- Squeezes a rubber seal onto a cable of 25 to 49 mm when a nut is tightened, and lets go when it is loosened.
- Datum: a ledge in the plug's tail; distances run outwards along the cable.
- Tail bore: 70 mm. Eighteen teeth on the ledge, 3 mm wide and 3.2 mm high, reach in to radius 33.7 mm and must stop this part from turning.
- Seal, outside radius: 32.9 mm at 0, 31.95 at 22, 30.0 at 26, 29.25 at 41, where it ends. It must not creep out.
- Nut: an inside cone, radius 39 mm at distance 27 mm, shrinking 0.6 mm per mm. It advances 12.5 mm towards the ledge, turning, at up to 20 Nm.
- Closure wanted: 7.5 mm a side where the cone bears.
- Cable pull: 200 N.
- Outdoors; the plug is rated from -25 to +80 °C. Quantity: 20,000 a year.

Closing by 7.5 mm a side and springing back asks for long, thin bending lengths in a tough plastic, so the collet is moulded in PA6.

A splined foot, 3.5 mm thick, fits between the teeth with 0.3 mm play a side. Eighteen fingers stand on it, one per tooth. Each has a neck 1.6 mm thick and 17.5 mm long. It bends through about 0.3 rad, and most sharply at its root, 32.5 mm from the heel that the cone pushes: 3 × 7.5 × 32.5 / (32.5³ - 15³), or 0.024 rad per mm. The neck is an arc in section, with edges 1.05 mm from its neutral line, so the strain there is near 1.05 × 0.024, or 2.5 %. Dry PA6 yields at about 4 %.

Beyond it a stiff jaw carries a heel of radius 33 mm, which meets the cone at 37 mm. The slots widen from 1.5 to 3.4 mm. At the heels they are 3.1 mm wide and full closure uses 2.6, so the fingers end up side by side without jamming.

Claws at the tips reach 1.2 mm over the seal's end and keep it in. A channel in each jaw's back avoids a thick lump. Blades of the mould form the slots, without slides.

The part in CadQuery (millimetres):

```python
"""Collet. A ring of fingers on a splined foot: each has a thin neck that bends, a stiff jaw, and a claw over the seal's end"""

import math

import cadquery as cq

TAPER = 0.6  # degrees of draft
PLAY = 0.3  # between mouldings
TAIL_BORE_R = 35
THREAD_R = 39
SEAL_GRIP = 15
FINGERS, FINGER_T, NECK_Z, JAW_Z, HEEL_Z, CLAW_Z, COLLET_L = 18, 1.6, 4.5, 22, 37, 41, 43
SLOT_ROOT, SLOT_TIP, CHANNEL_W = 1.5, 3.4, 4.8  # between the fingers, which close side by side, and in each jaw's back
HEEL_R = 33  # the nut's cone bears on the heels
FOOT_L, TOOTH_R, TOOTH_W = 3.5, 33.7, 3  # a tooth of the body under each finger keeps the collet from turning
CLAW = [(27.5, COLLET_L), (27.65, CLAW_Z)]
COLLET_BORE = [(28.85, CLAW_Z), (29.6, CLAW_Z - SEAL_GRIP), (31.55, JAW_Z), (32.5, 0)]


def revolved(*points):
    """A solid of revolution about z through (r, z)."""
    return cq.Workplane("XZ").polyline(points).close().revolve(360, (0, 0, 0), (0, 1, 0))


def drafted(width, z, length, taper=TAPER):
    """A radial bar along x, of the given width at z, with draft on its sides over the length."""
    end = width / 2 - abs(length) * math.tan(math.radians(taper))
    points = [(-width / 2, z), (width / 2, z), (end, z + length), (-end, z + length)]
    return cq.Workplane("YZ").polyline(points).close().extrude(TAIL_BORE_R)


def turned(tool, step):
    """The tool turned about z by a number of finger pitches."""
    return tool.rotate((0, 0, 0), (0, 0, 1), 360 * step / FINGERS)


foot, (jaw, neck) = TOOTH_R - PLAY / 2, (r + FINGER_T for r, _ in COLLET_BORE[2:])
collet = revolved((foot - 0.05, 0), (foot, FOOT_L), (neck - 0.15, FOOT_L), (jaw, JAW_Z), (HEEL_R, HEEL_Z),
                  (HEEL_R - 3.9, COLLET_L), *CLAW, *COLLET_BORE)

spline_r = TAIL_BORE_R - PLAY / 2
splines = revolved((foot - 0.5, 0), (spline_r - FOOT_L * math.tan(math.radians(TAPER)), 0),
                   (spline_r, FOOT_L), (foot - 0.5, FOOT_L))
gap = drafted(TOOTH_W + 2 * PLAY, FOOT_L, -FOOT_L, -TAPER)
for k in range(FINGERS):
    splines = splines.cut(turned(gap, k + 0.5))
collet = collet.union(splines)

slot = (
    cq.Workplane("YZ")
    .polyline([(-SLOT_ROOT / 2, NECK_Z), (SLOT_ROOT / 2, NECK_Z), (SLOT_TIP / 2, COLLET_L), (-SLOT_TIP / 2, COLLET_L)])
    .close()
    .extrude(THREAD_R)
    .edges("|X").edges("<Z").fillet(0.6)
)

# Each jaw is a channel, whose two ribs meet the cone
back = [(r + FINGER_T, z + 1) for r, z in COLLET_BORE[:3]]
channel = drafted(CHANNEL_W, COLLET_L, JAW_Z - COLLET_L).cut(
    revolved((0, 2 * COLLET_L), *back, (THREAD_R, JAW_Z), (0, JAW_Z - 1))
)

for k in range(FINGERS):
    collet = collet.cut(turned(slot, k)).cut(turned(channel, k + 0.5))

result = collet
```
